We need the body of a robot's drive wheel, between its axle and its tyre. Datum: the inboard face, on the axle line.

- Axle: 12 mm, with a flat 4.5 mm from the centre. It starts at the datum from a 14 mm shoulder, on which the hub bears, and ends at 21.85 mm. An 18 mm washer under an M5 screw should press the hub by 0.15 mm.
- Tyre: moulded on, 150 mm across and 27.5 mm wide, flush with both sides.
- Snap-on cap: its brim, 126.5 mm across, lies inside the outboard edge from 25.5 mm outward. Six fingers, 12 mm wide and 60° apart, have barbs at radius 64.1 mm that must catch just above 11.5 mm.
- Midway between the fingers, the cap has forks with slots 2.2 mm wide at radius 61 mm. They seat at 19.5 mm.
- Load 76 N at the tread, torque 3 N m at peak, door sills of 8 mm.
- A fixed wall stands 2.5 mm inboard.
- 2,000 a year.

A dish open to the outboard side leaves room for the cap and can be moulded in one piece. I use PA6 with 30% glass. At peak torque the edge of the axle's flat presses the bore with about 3 × 3,000/(21.85 × 3.95²) = 26 MPa, which this material carries.

The web is 3 mm thick and lies at the inboard face. Six ribs tie the 19 mm hub to the rim. They end at 19.5 mm and are 1.8 mm wide there, so the cap's forks sit on them and clock the cap.

Between the ribs, six short beads stand in from the rim at 12 mm for the barbs. Each is an undercut, so a window through the web below it lets the tool reach its underside without slides. The rim is crowned by 0.5 mm to key the tyre. The hub is 22 mm long for the washer's squeeze, and its bore is broached to size after moulding.

The model, in build123d:

```python
"""Wheel core."""

import math
from build123d import *

WHEEL_SEAT = 12
WHEEL_FLAT = 4.5
WHEEL_W = 27.5
RIM_R = 67.5
RIM_INSIDE = 64.4
WHEEL_WEB, WHEEL_HUB, HUB_LENGTH, WHEEL_RIBS, RIB_TOP = 3, 19, 22, 6, 19.5
BEAD_R = 63.6
BEAD_Z = 12
BEAD_ARC = 13
CUT = Mode.SUBTRACT


def rounded(corners, radius=0):
    """A sketch through corners (x, y) or (x, y, radius)."""
    radii = [c[2] if len(c) > 2 else radius for c in corners]
    points = [Vector(*c[:2]) for c in corners]
    arcs = []
    for before, p, after, r in zip(points[-1:] + points, points, points[1:] + points[:1], radii):
        a, b = (before - p).normalized(), (after - p).normalized()
        half = math.acos(a.dot(b)) / 2
        arcs.append((p + a * r / math.tan(half), p + (a + b).normalized() * (r / math.sin(half) - r), p + b * r / math.tan(half)))
    edges = []
    for arc, following, r in zip(arcs, arcs[1:] + arcs[:1], radii):
        if r:
            edges.append(Edge.make_three_point_arc(*arc))
        if (following[0] - arc[2]).length > 1e-6:
            edges.append(Edge.make_line(arc[2], following[0]))
    face = Face(Wire(edges))
    return face if face.normal_at().Z > 0 else -face


def oblong(w, h, r, x=0, y=0):
    return rounded([(x + w / 2, y - h / 2), (x + w / 2, y + h / 2), (x - w / 2, y + h / 2), (x - w / 2, y - h / 2)], r)


def level(sketch, z):
    return sketch.moved(Location((0, 0, z)))


def raised(sketch, z0, z1, draft=0, mode=Mode.ADD, on=Plane.XY):
    """Extrudes a sketch from z0 to z1; it narrows by the draft on its way."""
    for face in sketch.faces():
        face = face if (face.normal_at().Z > 0) == (z1 > z0) else -face
        extrude(on.location * level(face, z0), abs(z1 - z0), taper=draft, mode=mode)


def turned(profile, mode=Mode.ADD):
    """Revolves corners (radius, z) or (radius, z, fillet) about z."""
    revolve(Plane.XZ.location * rounded(profile), Axis.Z, mode=mode)


def flatted(d, flat):
    """A round with a flat toward +y."""
    x = math.sqrt(d * d / 4 - flat * flat)
    return Face(Wire([Edge.make_three_point_arc((-x, flat), (0, -d / 2), (x, flat)), Edge.make_line((x, flat), (-x, flat))]))


RIM_EDGE = RIM_R - 0.5
RIM_CROWN = [(RIM_EDGE, 0), (RIM_R, WHEEL_W / 2), (RIM_EDGE, WHEEL_W)]  # keys the tyre
WHEEL_BORE = (WHEEL_SEAT + 0.04, WHEEL_FLAT + 0.03)
BEAD_TURNS = [Rot(0, 0, 360 * (k + 0.5) / WHEEL_RIBS - BEAD_ARC / 2) for k in range(WHEEL_RIBS)]  # the cap's fingers snap in under six beads


def bead_windows(mode):
    """Under each bead the mould reaches through the web."""
    for turn in BEAD_TURNS:
        raised(turn * Rot(0, 0, BEAD_ARC / 2) * oblong(4.5, 17, 0.6, RIM_INSIDE - 1.8), 0, BEAD_Z, 0.6, mode)


bead = Plane.XZ.location * rounded([(BEAD_R, BEAD_Z), (RIM_INSIDE + 1, BEAD_Z), (RIM_INSIDE + 1, BEAD_Z + 4), (RIM_INSIDE, BEAD_Z + 4), (BEAD_R, BEAD_Z + 1)])
with BuildPart() as core:
    turned([(0, 0), *RIM_CROWN, (RIM_INSIDE + 0.05, WHEEL_W), (RIM_INSIDE - 0.25, WHEEL_WEB, 1.5), (WHEEL_HUB / 2 + 0.3, WHEEL_WEB, 1.5), (WHEEL_HUB / 2, HUB_LENGTH), (0, HUB_LENGTH)])
    revolve([turn * bead for turn in BEAD_TURNS], Axis.Z, BEAD_ARC)
    bead_windows(CUT)
    rib = rounded([(-1.2, 1), (1.2, 1), (0.9, RIB_TOP), (-0.9, RIB_TOP)])
    for k in range(WHEEL_RIBS):
        raised(rib, WHEEL_HUB / 2 - 1, RIM_INSIDE + 1, on=Plane.YZ.rotated((0, 0, 360 * k / WHEEL_RIBS)))
    raised(flatted(*WHEEL_BORE), 0, HUB_LENGTH, mode=CUT)

result = core.part
```
